A drone of 2.3 kg stands on four of these, and each also holds a rail to the frame. A nylon M4 bolt comes down through a frame eye, and its tip ends 6 mm above the ground. The eye's underside is 16.5 mm above the ground and has a round recess, at least 10.7 mm wide, whose floor lies at 19.2 mm; the piece pulls against that floor, around a 4.3 mm hole whose edge is chamfered to 5.1 mm. Crews tighten and undo it with bare fingers, and vibration must not loosen it. A landing on one foot may press it with 180 N. Allow for 1,000 a year, used outdoors.

One turned piece does both jobs: a knurled nut whose lower end is the foot. Acetal turns cleanly, takes an M4 thread and slides on the ground without rusting.

It is 19.2 mm long, from the ground to the recess's floor. A neck of 8.5 mm enters the recess with room to spare and presses on about 36 mm², so 180 N makes 5 MPa. Below it the body is 15 mm across for the fingers, and tapers to 10 mm at the ground.

The thread runs up to 16.9 mm. With the bolt's tip at 6 mm, that gives 10.9 mm of engagement, more than two and a half diameters, which suits plastic on plastic. Above the thread is a groove 5.5 mm wide and 1.5 mm high for a 3.5 × 1 mm O-ring. Between groove and bolt the cord has 0.75 mm, so it grips and brakes the nut. A lip of 4.7 mm bore keeps the ring in when the nut is off.

The part in build123d (millimetres):

```python
"""Foot nut. Knurled nut, M4, on which the aircraft stands; an O-ring, captive in a groove in its neck, grips the bolt.

The knurl round the 15 mm body isn't drawn, and the M4 thread is drawn as a plain 4 mm bore."""

from build123d import *

CLOSE_BOND = 0.2
CLAMP_SPIGOT = (12, 10.5, 2.5)  # widths of the eye's recess at its mouth and floor, and its depth, each less CLOSE_BOND
ARM_Z = 21
EYE_T = 9
FOOT_D, FOOT_H, FOOT_NECK_D = 15, 12, 8.5
FOOT_LOCK, FOOT_LIP = (5.5, 1.5), (4.7, 0.8)  # diameter and height of the O-ring's groove, and of the lip that keeps the ring in
EYE_SOCKET = CLAMP_SPIGOT[2] + CLOSE_BOND
FOOT_TOP = ARM_Z - EYE_T / 2 + EYE_SOCKET
FOOT_GROOVE = FOOT_TOP - FOOT_LIP[1] - FOOT_LOCK[1]
UP = (Align.CENTER, Align.CENTER, Align.MIN)
CUT = Mode.SUBTRACT


def outline(points, radius=0, plane=Plane.XY):
    """A closed outline through the points, with its corners rounded."""
    area = sum(a[0] * b[1] - b[0] * a[1] for a, b in zip(points, points[1:] + points[:1]))
    with BuildSketch(plane) as sketch:
        Polygon(*(points if area > 0 else points[::-1]), align=None)
        if radius:
            fillet(sketch.vertices(), radius)
    return sketch.sketch


def half_section(points):
    """Radius and height of a round piece, to revolve about z."""
    return outline(points, plane=Plane.XZ)


FOOT_SHAPE = [(FOOT_D / 2 - 2.5, 0), (FOOT_D / 2, 4), (FOOT_D / 2, FOOT_H - 1), (FOOT_D / 2 - 1, FOOT_H), (FOOT_NECK_D / 2, FOOT_H), (FOOT_NECK_D / 2, FOOT_TOP)]

with BuildPart() as nut:
    revolve(half_section([(2, 0), *FOOT_SHAPE, (2, FOOT_TOP)]), Axis.Z)
    with Locations((0, 0, FOOT_GROOVE)):
        Cylinder(FOOT_LIP[0] / 2, FOOT_TOP - FOOT_GROOVE, align=UP, mode=CUT)
        Cylinder(FOOT_LOCK[0] / 2, FOOT_LOCK[1], align=UP, mode=CUT)

result = nut.part
```
